Two rails carry a benchtop vacuum oven on its feet, one near the front and one near the rear, which makes 1000 a year. Each spans the cabinet between side walls 370 mm apart, lying on their 20 mm bottom flanges, whose upper faces are 9 above the bench, and holds two levelling feet, 25 across with M6 x 16 studs, 152 either side of the cabinet's centre plane. The oven may weigh 35 kg and holds a load of 12 kg; when it is tipped onto one rail, each of that rail's feet pushes up with 47 x 9.81 / 2 = 230 N.

The feet push the rail up, away from the flanges it lies on, so the side walls must hold it down. Each end therefore turns up in a tab 20 mm high, spot welded flat to the wall, where the load mostly shears the welds. The rail is 1.2 mm DC01 steel, laser cut, folded on a press brake with the end tabs first, and powder coated with the cabinet. Between the tabs it is a channel 28 mm wide with 12 mm sides. Each foot stands 33 mm from the wall: 230 x 33 = 7600 N mm, or about 90 MPa at the foot's hole, while DC01 yields at 140 MPa or more. A flat strip of the same width would see over 1600 MPa. The sheet is barely thicker than one turn of an M6 thread, so the 8.7 mm holes take clinch nuts.

The model, in OpenSCAD:

```openscad
// Foot rail.
// A channel that carries two feet. Its end tabs are spot welded to the sides
// z = 0 is its underside, which lies on the side walls' flanges, 9 above the bench.

$fn = 96;

CLINCH_HOLE = 8.7;
WIDTH = 372;
HALF = WIDTH / 2;
SHEET = 1.0;
INSIDE = HALF - SHEET;
RAIL_T = 1.2;  // every bend's inside radius is one thickness
RAIL_WIDTH = 28;
RAIL_LIP = 12;
RAIL_TAB = 20;
FOOT_PITCH = 304;

eps = 0.01;
length = 2 * INSIDE - 4 * RAIL_T;
width = RAIL_WIDTH - 4 * RAIL_T;

// Section of a sheet with both edges bent up; wide and high are outer sizes.
module channel_section(wide, high, t) {
    out = wide / 2;
    step = 360 / $fn;
    side = concat(
        [for (a = [-90 : step : 0]) [out - 2 * t + 2 * t * cos(a), 2 * t + 2 * t * sin(a)]],
        [[out, high], [out - t, high]],
        [for (a = [0 : -step : -90]) [out - 2 * t + t * cos(a), 2 * t + t * sin(a)]]
    );
    polygon(concat(side, [for (i = [len(side) - 1 : -1 : 0]) [-side[i][0], side[i][1]]]));
}

module foot_rail() {
    difference() {
        union() {
            // floor and side lips
            rotate([90, 0, 90])
                linear_extrude(length, center = true)
                    channel_section(RAIL_WIDTH, RAIL_LIP, RAIL_T);
            // floor and end tabs
            rotate([90, 0, 0])
                linear_extrude(width, center = true)
                    channel_section(2 * INSIDE, RAIL_TAB, RAIL_T);
        }
        for (s = [-1, 1])
            translate([s * FOOT_PITCH / 2, 0, -eps])
                cylinder(d = CLINCH_HOLE, h = RAIL_T + 2 * eps);
    }
}

foot_rail();
```
